A hinged hood covers the steering gear of an articulated ground drone. This is its roof. Rails and fenders are fixed to it, and crews lift the machine's front by them.

From the front axle and the centreline, the same on both sides:
- Outer faces of the hood's walls: (-288, 195.5), (-193, 302), (257, 302).
- At the rear it rests on the top edge of a 10 mm bulkhead, whose back is 335 mm behind the axle and which is 400 mm wide.
- Two M8 screws hold the hood shut, going down into threads at (304, 190) on both sides.
- 20 mm square posts stand on it near its corners.
- A 2 mm fender wall is welded against each long side, from 193 mm ahead of the axle to 257 mm behind it, and rises 125 mm above the roof.
- Load: a lift of 1,500 N at the front body, half of it through the two screws.
- Rain must run off; one person opens it. 20 a year.

Because the roof meets the walls at their outer faces, its outline is already drawn: 623 mm long and 604 mm wide, with four slanting corners. I let it cover the walls' upper edges, so at the front and the slanting corners the seam lies at the side and rain doesn't stand in it. Along the two long sides the fender walls make an inside corner with the roof. Rain can't leave there and lies against the joint, so that must be sealed over its full 450 mm on each side; the water leaves over the front, the rear and the slanting corners.

It stays flat, in 2 mm mild steel. Folding down all the sides would mean bends meeting at odd angles, while separate walls are simply welded under it and stiffen its rim. A thicker roof would only make the hood heavier to open.

Lifting puts 375 N on each screw, which a screw head on 2 mm steel carries easily. The screw holes are 9 mm, which leaves an M8 screw only 0.5 mm each way. Welding can shift hood and threads by 1 to 2 mm, so with holes cut beforehand the screws could miss. The roof is therefore cut without them: once the hood is welded and hung, it is shut on pointed screws in the threads, and drilled 9 mm where they mark it, before it is painted. A spare hood has to be drilled on its own machine in the same way.

The roof runs on to the bulkhead's rear face and so covers the whole edge it rests on.

The model, in CadQuery:

```python
"""Hood top."""

import math
import cadquery as cq

SKIN = 2
PLATE = 10
FRAME_HALF = 298
FRONT_NOSE, FRONT_TAIL = -284, 325
FRONT_PLAN = [(FRONT_NOSE, -194), (-191, -FRAME_HALF), (255, -FRAME_HALF), (FRONT_TAIL, -200)]  # left half of the frame's outside
HOOD_PLAY = 2
BULKHEAD_HALF = 200


def heading(a, b):
    return math.degrees(math.atan2(b[1] - a[1], b[0] - a[0]))


def polar(radius, angle, about=(0, 0)):
    return about[0] + radius * math.cos(math.radians(angle)), about[1] + radius * math.sin(math.radians(angle))


def turn(a, b, c):
    """Degrees by which a path turns left at b."""
    return (heading(b, c) - heading(a, b) + 180) % 360 - 180


def shifted(path, gap):
    """The path moved to its left by gap."""
    corners = [polar(gap / math.cos(math.radians(turn(a, b, c) / 2)), heading(a, b) + turn(a, b, c) / 2 + 90, b)
               for a, b, c in zip(path, path[1:], path[2:])]
    return [polar(gap, heading(*path[:2]) + 90, path[0]), *corners, polar(gap, heading(*path[-2:]) + 90, path[-1])]


def other_side(half):
    return [(x, -y) for x, y in reversed(half)]


def inset(plan, gap):
    """The left half of a body's plan, moved inward all round."""
    return shifted([other_side(plan)[-1], *plan, other_side(plan)[0]], gap)[1:-1]


def all_round(plan):
    return plan + other_side(plan)


HOOD_OUT = inset(FRONT_PLAN, -HOOD_PLAY - SKIN)
BULKHEAD_BACK = FRONT_TAIL + PLATE
HOOD_ROOF = [*HOOD_OUT[:3], (BULKHEAD_BACK, -BULKHEAD_HALF)]

result = (
    cq.Workplane("XY")
    .polyline(all_round(HOOD_ROOF))  # the two 9 mm screw holes are drilled once the hood is welded and hung
    .close()
    .extrude(SKIN)
)
```
